A floor scrubber charges through two brass strips on its nose. This part carries them and insulates them from the chassis.

All heights are above the floor, and widths from the centre line. The strips are 104 mm wide and 22 mm high, centred at 299 and 339 mm. Each is held from behind by two M6 screws, 40 mm to either side, which also clamp the cable lugs. Those screws run in pressed-in brass sleeves, 10 mm across and 25 mm long.

Behind is a steel lip of the chassis, 50 mm wide. Two M6 screws come forward through it at 345 mm height, 11 mm to either side, and reach 18 mm past its front face.

The dock supplies up to 44 V and 40 A. The nose gets wet. 500 a year.

Insulation in a wet place asks for a plastic that takes up little water and holds a thread. Acetal does both. The shape is a plain block, so it is sawn from bar, drilled and tapped; a mould would not pay for 500 a year.

It measures 120 × 78 mm, which leaves 8 mm of plastic round the strips on every side.

The thickness is 24 mm, for two reasons. The 25 mm sleeves then stand 1 mm proud, so the strips and lugs are clamped on brass. Plastic in that joint would creep, the joint would loosen, and at 40 A it would heat up. And the mounting screws, 18 mm deep, end 6 mm short of the upper strip, which lies right in front of them.

Four 10 mm holes take the sleeves. They lie outside the steel lip, so the lugs have room behind the block. Two tapped M6 holes hold the block.

These two holes are blind. Run right through, they would open behind the upper strip. Only 6 mm of open hole would then part the strip from screws that touch the chassis, and water can bridge it. So they are drilled 21 mm deep from the back and tapped to 19 mm with a bottoming tap. That leaves 1.5 mm of acetal beyond the drill's point, and the 18 mm screws fit.

The model, in OpenSCAD:

```openscad
// Contact block.

$fn = 96;
eps = 0.01;

CONTACT_Z = [299, 339];
CONTACT_SIZE = [104, 22];
CONTACT_SCREWS = 40;
BLOCK_Z = [280, 358];
BLOCK_T = 24;
BLOCK_BOLTS = [[-11, 345], [11, 345]];
CONTACT_SLEEVE = 10;  // outside: the cable's lug is clamped on brass, not on the block
BLOCK_THREAD = 19;  // blind: the drill's point stops 1.5 short of the upper strip
COARSE = 1;
TAP_DRILL = 5;

// Blind tapped hole, upwards from z = 0; the drill goes two pitches further.
module blind(d, depth) {
    core = TAP_DRILL / 2;
    end = depth + 2 * COARSE;
    rotate_extrude()
        polygon([
            [0, -eps], [d / 2, -eps], [d / 2, depth],
            [core, depth], [core, end], [0, end + 0.6 * core]
        ]);
}

// In the nose's front view, its back on z = 0.
module contact_block() {
    half = CONTACT_SIZE[0] / 2 + 8;
    difference() {
        translate([-half, BLOCK_Z[0], 0])
            cube([2 * half, BLOCK_Z[1] - BLOCK_Z[0], BLOCK_T]);

        for (x = [-CONTACT_SCREWS, CONTACT_SCREWS], y = CONTACT_Z)
            translate([x, y, -1])
                cylinder(d = CONTACT_SLEEVE, h = BLOCK_T + 2);

        for (p = BLOCK_BOLTS)
            translate(p)
                blind(6, BLOCK_THREAD);
    }
}

contact_block();
```
